On a wall-tapping robot this part, pinned to a turning shaft, draws back a sprung hammer once a turn and lets it strike. The shaft is 7.98 mm across with a 2.5 mm cross hole for a 16 mm spring pin, and turns one way at 48 rpm; the hammer's follower is a flat steel plate 12 mm wide, pressed toward the shaft with up to 4.4 N, or an estimated 18 N when a blow finds no wall, and its tip is level with the shaft's axis. Measured from that axis, the plate must rest at 9.5 mm, be pushed out to 15.5 mm, be released at once with freedom to come in to 5.3 mm, and then be brought gently back to rest for the remainder of the turn; 120 are needed a year, for dry outdoor use.

The plate's four positions draw the profile. Most of the lug is a round of 9.5 mm radius, on which the hammer rests. A straight ramp leaves it and climbs to 15.5 mm, and there the lug ends in a sharp hooked face, so the plate drops all at once. Behind the hook the metal is cut back to 5.3 mm. The wall, not the lug, then stops the hammer, unless the wall lies too deep. A flat leads back out to the round over a 1.5 mm corner, which picks the plate up without a knock.

The cut-back leaves 1.25 mm over the 8.1 mm bore, enough for a push of 18 N, since the shaft backs it. The pin's hole crosses the full round, away from that thin place. At 8 mm wide the lug stays within the 12 mm plate.

It is milled from 303 stainless, which cuts easily and doesn't rust. It is softer than the plate, and the ramp lies against the plate only for an instant: after that the sharp edges at the lug's tip do the lifting and slide some 12 mm along the plate. So wear on those edges is to be tested.

The part in build123d (millimetres):

```python
"""Lifting lug. The tip at the end of a ramp lifts the hammer, which drops from the hooked face and is free to follow the wall; a flat then takes it back to the round on which it parks."""

import math
from build123d import *

SLIP = 0.1  # a drilled hole over the tube or bar that slides into it
LEAD_IN = 0.3
B688 = (8, 16, 5, 10.6)
STRIKER_D = B688[0]
LUG_BASE, LUG_REST, LUG_TIP, LUG_W = 5.3, 9.5, 15.5, 8  # radii: the head 8 beyond the wall's plane, parked 1.5 short of it, and lifted 13 more
LUG_FLANK = 58
LUG_DWELL = 15
LUG_HOOK = 0.9
LUG_GULLET = 1.6
LUG_CORNER = 1.5
LUG_PIN = 2.5
X, Y, Z = Vector(1, 0, 0), Vector(0, 1, 0), Vector(0, 0, 1)
UP = (Align.CENTER, Align.CENTER, Align.MIN)


def polar(radius, degrees):
    return Vector(radius * math.cos(math.radians(degrees)), radius * math.sin(math.radians(degrees)))


def at(frame, point, z=Z, x=None, y=None):
    """A place in a frame: its origin, its z axis, and its x or y axis."""
    across = x if x is not None else y.cross(z) if y is not None else (Y if abs(z.X) > 0.9 else X - z * z.X)
    return frame * Location(Plane(point, across, z))


def bore(point, way, d, depth, cone=False):
    """Cuts a hole from a point along a way; a blind drilled one ends in the drill's point."""
    with Locations(at(Location(), point, way)):
        Cylinder(d / 2, depth, align=UP, mode=Mode.SUBTRACT)
    if cone:
        with Locations(at(Location(), Vector(point) + way * depth, way)):
            Cone(d / 2, 0, 0.3 * d, align=UP, mode=Mode.SUBTRACT)


def rims(part, radius, *heights):
    """The round edges of that radius at those heights."""
    return [e for e in part.edges().filter_by(GeomType.CIRCLE) if abs(e.radius - radius) < 1e-4 and any(abs(e.arc_center.Z - h) < 1e-4 for h in heights)]


start = polar(LUG_REST, LUG_FLANK)
tip = start + polar((LUG_TIP - start.X) / math.sin(math.radians(LUG_FLANK)), LUG_FLANK - 90)
gullet = polar(LUG_BASE + LUG_GULLET, math.degrees(math.asin((LUG_HOOK - LUG_GULLET) / (LUG_BASE + LUG_GULLET))))
root, flat = gullet.normalized() * LUG_BASE, polar(LUG_BASE, -LUG_DWELL)
corner = polar(LUG_REST, -LUG_DWELL - math.degrees(math.acos(LUG_BASE / LUG_REST)))
with BuildPart() as lug:
    with BuildSketch() as outline:
        with BuildLine():
            Polyline(start, tip, (LUG_TIP, LUG_HOOK), (gullet.X, LUG_HOOK))
            TangentArc((gullet.X, LUG_HOOK), root, tangent=-X)
            RadiusArc(root, flat, LUG_BASE)
            Line(flat, corner)
            ThreePointArc(corner, (-LUG_REST, 0), start)
        make_face()
        fillet(outline.vertices().sort_by_distance(corner)[0], LUG_CORNER)
    extrude(amount=LUG_W / 2, both=True)
    Hole((STRIKER_D + SLIP) / 2)
    chamfer(rims(lug, (STRIKER_D + SLIP) / 2, -LUG_W / 2, LUG_W / 2), LEAD_IN)
    bore((0, -LUG_REST, 0), Y, LUG_PIN, 2 * LUG_REST)

result = lug.part
```
